Gripping skin for the rolling barrel of a cat toy.

- Datum: barrel centre, z along the axle.
- It covers two hard shells that form a barrel: radius 24.8 mm in the middle, falling in an arc to 15.9 mm at z = ±20.
- Past z = ±20 stand end faces that reach z = ±21: one 28.2 mm across, the other 29.1 mm. Round the smaller one is a bearing gap at 29.6 to 29.9 mm diameter, which should be covered without rubbing.
- A frame passes round it: 28.1 mm from the centre in the middle plane, and at z = ±22.6 at the ends.
- Torque from the shells: up to 35 mN m, at any turn, without glue. It must grip hard floors and short rugs.
- Claws, teeth, falls from 0.8 m, dry rooms.
- 300,000 a year.

Without glue, the tread must hold by its own stretch and still go on over the barrel. Silicone does both. One of its two 28.1 mm openings must pass over a 49.6 mm barrel, so it stretches by up to 77%.

The inside is moulded 0.3 mm smaller in radius than the shells. That 1.2% of stretch presses it on with about 15 N in all, and at a friction of 0.5 it holds roughly 190 mN m, five times the load.

The outside is 54 mm across and 43 mm wide. It has 54 rounded ribs at 3.1 mm pitch, 0.55 mm deep in the middle and nearly flat at the ends, which leaves a clean edge. Under the crests the skin is 2.5 mm thick.

A lip at each end reaches in to 14.05 mm radius as moulded. At z = ±20 the inside is 15.43 mm in radius and the shells are 15.88 mm, so the lip stretches by about 3% and its edge moves out to about 14.5 mm. There it covers the bearing gap, clears the smaller end face by 0.4 mm and fits snugly round the larger one. A lip moulded at 14.5 mm would end at about 14.95 mm, the outer edge of the gap, and leave it open. The skin is pressed round a loose ball in the tool, then peeled off it.

CAD program (CadQuery, mm):

```python
"""Tread."""

import math
import cadquery as cq

BARREL_R = 27
BARREL_END = 21.5
BARREL_END_R = 17.5
CROWN_R = (BARREL_END**2 + (BARREL_R - BARREL_END_R) ** 2) / (2 * (BARREL_R - BARREL_END_R))
RIBS = 54
RIB_DEPTH, RIB_END_DEPTH = 0.55, 0.05
RIB_SHARE = 0.7  # of the pitch; the rest is the groove
LIP_R = 14.05  # as moulded; on the shells it stretches to about 14.5, and covers the bearing gap
TREAD_GRIP = 0.3  # the tread is moulded so much smaller in radius than the shells, and holds by its stretch
TREAD_DEPTH = 2.2
SHELL_END = 20


def barrel_r(z, depth=0):
    """Radius at z of the surface that lies this deep under the rib crests."""
    return math.sqrt((CROWN_R - depth) ** 2 - z**2) - (CROWN_R - BARREL_R)


def polar(r, angle):
    return (r * math.cos(math.radians(angle)), r * math.sin(math.radians(angle)))


def rib_outline(z):
    """The tread across the axle at z: round ribs with soft grooves, which run out at the ends."""
    crest, step = barrel_r(z), 360 / RIBS
    depth = RIB_DEPTH - (RIB_DEPTH - RIB_END_DEPTH) * (z / BARREL_END) ** 4
    flank, half = crest - depth * RIB_SHARE, step * RIB_SHARE / 2
    outline = cq.Workplane("XY", origin=(0, 0, z)).moveTo(*polar(flank, 90 - half))
    for angle in (90 + k * step for k in range(RIBS)):
        outline = outline.threePointArc(polar(crest, angle), polar(flank, angle + half))
        outline = outline.threePointArc(polar(crest - depth, angle + step / 2), polar(flank, angle + step - half))
    return outline.close().val()


depth = TREAD_DEPTH + TREAD_GRIP
end_r = barrel_r(SHELL_END, depth)
barrel = cq.Solid.makeLoft([rib_outline(BARREL_END * k / 3) for k in range(-3, 4)])
shells = (
    cq.Workplane("XZ")
    .moveTo(0, -SHELL_END)
    .lineTo(end_r, -SHELL_END)
    .threePointArc((barrel_r(0, depth), 0), (end_r, SHELL_END))
    .lineTo(0, SHELL_END)
    .close()
    .revolve(360, (0, 0, 0), (0, 1, 0))
)
tread = (
    cq.Workplane(obj=barrel)
    .cut(shells)
    .cut(cq.Workplane("XY").cylinder(3 * BARREL_END, LIP_R))
)

result = tread
```
